- Lamp barrel: holds a filter and two lenses in line between an LED array and a mirror. Two per instrument, 2,000 a year.
- Datum: the mirror end, on the axis; z toward the LEDs.
- Optics, glued in: an 8 mm stop at the mirror end; filter 20 x 2 mm from z = 3; lens of 20 mm on top of it; lens of 30 mm from z = 72.
- LED board: face at z = 82, fixed with M3 at 18.5 mm either side of the axis. Its 4.3 mm holes let it slide. The LEDs cover 18.2 x 13 mm.
- Holder: a 24 mm bore right through, which the barrel enters by 6 mm, with an M3 grub screw at z = 3. The barrel must turn in it for alignment, then lock.
- Room: a plate lies 19 mm below the axis up to z = 17; beyond that, 60 mm across is free.
- Stray light blurs the spots on the samples.

The lenses must share one axis, which turning gives for nothing: both lens seats are cut in one chucking. Aluminium is light enough for a part that hangs from one end, and black anodising soaks up stray light.

- **Inside:** an 8 mm hole through the 3 mm end wall is the stop. A 20 mm bore takes filter and small lens, a 30 mm bore the large one. Between them a 28 mm bore, wide enough for the LED field, whose corners lie 11.2 mm from the axis, narrows to 20 mm.
- **Holder end:** a spigot 23.96 mm across and 6 mm long turns in the bore until the grub screw locks it. The shoulder behind it sets the depth.
- **Outside:** 34 mm across, which clears the plate below by 2 mm. At the LED end it widens to 44 mm, because the board's M3 threads need metal outside the 30 mm bore.

The two threads are tapped in a jig after turning.

The model, in build123d:

```python
"""Lens tube."""

from build123d import *

BACK = 152
DECK_Z = 170
STEP_FRONT = -124
BUTTON_Z = 126
STATUS_X = -113
STATUS_Y = -120
STATUS_Z = 282
SHEET = 1.5
PCB = 1.6
STANDOFF = 8
WASHER = 0.5
PAN, SIDE, REAR, NOSE = 27, 150, 145, -138  # outer faces of the chassis
FLOOR = PAN + SHEET
CHEEK_Y = 25
ROCKER_PIN_Y = -133
ROCKER_HALF = 22
HOOK_X = 61
PIVOT_Y = 85
PIVOT_Z = 175
ARM = 110
LID_PAN = 176
LIP_Z = 201.5
RIB_X = 148
RIB_FRONT = -123
RIB_TOP = 304
LID_FLOOR = LID_PAN + SHEET
STRUT_Y = 45
BLOCK_Y = -40
SINK_Z = 141
DUCT_HALF = 60
THROAT = 48
BAFFLE_Y = -103.5
FAN_Z = 79
PAD = 0.2
PELTIER_T = 3.8
BASE_T = 1
BLOCK_H = 7.5
BLOCK_LOW = 2 * PAD + PELTIER_T + BASE_T
PLATE_H = 9.8
PLATEN_Z = SINK_Z + BLOCK_LOW + BLOCK_H + PLATE_H
BEAM = 60
BODY = 35
BODY_WALL = 6
BODY_H = 78
CAP_T = 3
LAMP_Z = 100
HEAD_L = 52
HEAD_W = 34
HEAD_TOP = 117
SPIGOT_D = 24
SPIGOT_L = 6
TUBE_L = 82
STOP_D = 8
LENS_D = 20
FIELD_D = 30
FILTER_SEAT = 3
FIELD_SEAT = 72
FILTER_PITCH = 20
CARRIER_Y = BODY + 8
CARRIER_T = 10
STEM = 12
RAIL_Z = 36
LEAD_Z = 15
STEPPER_X = 58
CAMERA_Y = 83
SHIFT = 2 * FILTER_PITCH
HOME_H = 5
BOARDS = {
    "Controller": ((0, 0), (180, 105), [(x, y) for x in (22, 110, 174) for y in (6, 99)], 3.2),
    "Optics board": ((-85, -24), (85, 24), [(x, y) for x in (-79, 79) for y in (-18, 18)] + [(0, -18)], 3.2),
    "LED board": ((-24, -24), (50, 24), [(0, -18.5), (0, 18.5)], 4.3),  # slid until its spots lie on the samples
    "Status board": ((-17, -27), (55, 17), [(-7, -21), (24, 10)], 3.2)}
REED_HOLE = 7
INLET_T = 2.5
SUPPLY_Z = 190
INLET_X = -105
INLET_Z = 80
RIGHT, LEFT, AFT, FORE, UP, DOWN = (1, 0, 0), (-1, 0, 0), (0, 1, 0), (0, -1, 0), (0, 0, 1), (0, 0, -1)
XZ = Plane.XZ
CUT = Mode.SUBTRACT
UNDER = (Align.CENTER, Align.CENTER, Align.MAX)


def seats(way, *points):
    """Places whose z axis points that way."""
    return [Plane(point, z_dir=way).location for point in points]


def pairs(way, *points):
    """Seats on the right, then their mirror images on the left."""
    return seats(way, *points) + seats((-way[0], *way[1:]), *[(-x, y, z) for x, y, z in points])


def four(x, y, z=0):
    return [Pos(a, b, z) for a in (x, -x) for b in (y, -y)]


def within(frames, places):
    return [frame * place for frame in frames for place in places]


THERMAL, OPTICS, PLATEN = (Pos(0, BLOCK_Y, z) for z in (SINK_Z, LID_FLOOR, PLATEN_Z))
RAIL = OPTICS * Pos(0, BODY, RAIL_Z) * Rot(-90, 0, 0)
DRIVE = OPTICS * Pos(STEPPER_X, CARRIER_Y + CARRIER_T / 2)
STEPPER = DRIVE * Pos(SHEET, 0, LEAD_Z) * Rot(0, -90, 0)
CAMERA = OPTICS * Pos(0, CAMERA_Y + SHEET, BEAM) * Rot(90, 0, 0)
HOME = OPTICS * Pos(2 - SHIFT - STEM, CARRIER_Y + CARRIER_T / 2, 0)
FAN_AT, SUPPLY = (Pos(0, REAR - SHEET, z) * Rot(90, 0, 0) for z in (FAN_Z, SUPPLY_Z))
INLET = Pos(INLET_X, REAR, INLET_Z) * Rot(-90, 0, 0)
TUBES = [OPTICS * Plane((s * (HEAD_L / 2 - SPIGOT_L), 0, LAMP_Z), FORE, (s, 0, 0)).location for s in (1, -1)]
BRACKETS, ANCHORS = ([Pos(s * x, y, FLOOR) * Rot(0, 0, 90 - s * 90) for s in (1, -1)] for x, y in ((ROCKER_HALF + 0.3, ROCKER_PIN_Y), (ARM - SHEET, STRUT_Y)))
SWITCHES = [Pos(x, CHEEK_Y + SHEET, 175) * Rot(-90, 0, 0) for x in (126, -126)]
BOARD_AT = {
    "Controller": [Plane((SIDE - STANDOFF, REAR - 2.5, 45), FORE, LEFT).location],
    "Optics board": [Pos(0, -106, LID_PAN + STANDOFF)],
    "LED board": within(TUBES, [Pos(0, 0, TUBE_L + PCB) * Rot(180, 0, 0)]),
    "Status board": [Pos(STATUS_X, STATUS_Y + PCB, STATUS_Z) * Rot(90, 0, 0)]}


def board_holes(name, z, turn=0):
    return within(BOARD_AT[name], [Pos(x, y, z) * Rot(turn, 0, 0) for x, y in BOARDS[name][2]])


M3, SHORT_M3, TAPPING = "ISO7380 M3x6", "ISO7380 M3x5", "TAPPING 2.9x9.5"
SCREWS = {  # standard, and the seats of the heads
    "Plinth screw": (TAPPING, pairs(UP, (120, -110, FLOOR), (135, 105, FLOOR))),
    "Front screw": (TAPPING, pairs(AFT, *[(139, NOSE + SHEET, z) for z in (102, 140)])),
    "Base side screw": (TAPPING, pairs(LEFT, *[(SIDE - SHEET, y, z) for y in (-110, 10) for z in (60, 128)])),
    "Bracket screw": (M3, within(BRACKETS, [Pos(12, y, SHEET) for y in (-4.5, 4.5)])),
    "Anchor screw": (M3, within(ANCHORS, [Pos(7.5, y, SHEET) for y in (-11, 11)])),
    "Button screw": ("ISO7380 M3x8", seats(AFT, *[(0, STEP_FRONT + SHEET, BUTTON_Z - z) for z in (0, 30)])),
    "Baffle screw": (M3, pairs(UP, (48, BAFFLE_Y - 8, FLOOR + SHEET))),
    "Duct screw": (M3, pairs(UP, *[(DUCT_HALF + 8, y, FLOOR + SHEET) for y in (-85, 100)])),
    "Sink screw": ("ISO4762 M3x16", within([THERMAL], four(THROAT + 5, 48))),
    "Controller screw": (M3, board_holes("Controller", PCB)),
    "Panel screw": (M3, pairs(RIGHT, *[(SIDE, REAR - 11, z) for z in (39, 215)])),
    "Supply screw": (M3, within([SUPPLY * Rot(180, 0, 0)], four(105, 30, SHEET))),
    "Fan screw": ("TAPPING 4.8x13", within([FAN_AT * Rot(180, 0, 0)], four(41.25, 41.25, SHEET))),
    "Inlet screw": (M3, within([INLET], [Pos(x, 0, INLET_T) for x in (-20, 20)])),
    "Cover screw": ("ISO7380 M3x10", pairs(AFT, *[(132, BACK, z) for z in (42, 222)])),
    "Deck screw": ("ISO10642 M3x8", pairs(UP, (115, -75, DECK_Z), (133, 8, DECK_Z))),
    "Cheek screw": ("ISO7380 M3x12", within(SWITCHES, [Rot(180, 0, 0) * Pos(0, REED_HOLE, SHEET)])),
    "Pivot screw": ("ISO7380 M5x12", pairs(RIGHT, (SIDE, PIVOT_Y, PIVOT_Z))),
    "Striker screw": ("ISO4017 M3x6", pairs(FORE, (HOOK_X, NOSE - SHEET, 187))),
    "Shroud screw": ("ISO7380 M3x10", within([OPTICS * Rot(180, 0, 0)], four(20, BODY - BODY_WALL / 2, SHEET + 2))),
    "Cap screw": ("ISO7380 M3x8", within([OPTICS], four(20, BODY - BODY_WALL / 2, BODY_H + CAP_T))),
    "Head screw": ("ISO7380 M3x10", within([OPTICS * Rot(180, 0, 0)], four(HEAD_L / 2 - 4, HEAD_W / 2 - 4, -BODY_H))),
    "Splitter screw": ("ISO7380 M3x8", within([OPTICS], pairs(UP, (12, 22.5, BODY_H + CAP_T)))),
    "Wedge screw": ("ISO7380 M3x10", within([OPTICS], pairs(UP, (6, 0, HEAD_TOP)))),
    "Tube screw": ("ISO4026 M3x5", within([OPTICS], pairs(UP, ((HEAD_L - SPIGOT_L) / 2, 0, LAMP_Z + SPIGOT_D / 2 + 4.98)))),
    "LED screw": ("ISO7380 M3x8", board_holes("LED board", -WASHER, 180)),
    "Rail screw": ("ISO4762 M2x6", within([RAIL], [Pos(x, 0, 2.5) for x in (-22.5, 22.5)])),
    "Carrier screw": ("ISO4762 M2x12", within([RAIL], four(4, 6, CARRIER_Y + CARRIER_T - BODY))),
    "Stepper screw": ("ISO4762 M2x4", within([STEPPER], four(8, 8, SHEET))),
    "Drive screw": (SHORT_M3, within([DRIVE], [Pos(11, y, SHEET) for y in (-16, 16)])),
    "Home screw": ("ISO7380 M3x8", [HOME * Pos(0, 0, HOME_H)]),
    "Camera screw": (M3, within([CAMERA], four(17, 17, SHEET))),
    "Stand screw": (SHORT_M3, within([OPTICS], pairs(UP, (29, CAMERA_Y + 14, SHEET)))),
    "Optics board screw": (M3, board_holes("Optics board", PCB)),
    "Status screw": ("TAPPING 2.9x13", board_holes("Status board", 0, 180)),
    "Lid top screw": (TAPPING, pairs(DOWN, *[(138, y, RIB_TOP - SHEET) for y in (-85, -35)])),
    "Lid front screw": (TAPPING, pairs(AFT, *[(138, RIB_FRONT + SHEET, z) for z in (218, 285)])),
    "Lid side screw": (TAPPING, pairs(LEFT, *[(RIB_X - SHEET, y, z) for y in (-105, -35) for z in (215, 285)])),
    "Hood screw": (M3, pairs(DOWN, *[(137, y, LIP_Z - SHEET) for y in (-108, -55)]))}


def under(*names, frame=Location()):
    """The seats of these screws, as seen from a piece that stands at frame."""
    return [frame.inverse() * seat for name in names for seat in SCREWS[name][1]]


def turned(*profile, mode=Mode.ADD):
    """Revolves a profile of (radius, z) about z."""
    with BuildSketch(XZ) as section:
        Polygon(*profile, align=None)
    return revolve(section.sketch, Axis.Z, mode=mode)


def holes(places, d, depth=8):
    with Locations(*places):
        Cylinder(d / 2, depth, align=UNDER, mode=CUT)


def tapped(places, depth, start=0, d=3):
    """Blind M3 or M4 holes that begin start under their seats."""
    holes(places, d, start + depth)
    holes(places, {3: 2.5, 4: 3.3}[d], start + depth + 1.5)


TUBE_OUTSIDE = [(SPIGOT_D / 2 - 0.52, 0), (SPIGOT_D / 2 - 0.02, 0.5), (SPIGOT_D / 2 - 0.02, SPIGOT_L), (17, SPIGOT_L), (17, TUBE_L - 18), (22, TUBE_L - 13), (22, TUBE_L)]
TUBE_INSIDE = [(FIELD_D / 2, TUBE_L), (FIELD_D / 2, FIELD_SEAT), (14, FIELD_SEAT), (14, 45), (LENS_D / 2, 30), (LENS_D / 2, FILTER_SEAT), (STOP_D / 2, FILTER_SEAT), (STOP_D / 2, 0)]

with BuildPart() as tube:
    turned(*TUBE_OUTSIDE, *TUBE_INSIDE)
    tapped(under("LED screw", frame=TUBES[0])[:2], 8, PCB)

result = tube.part
```
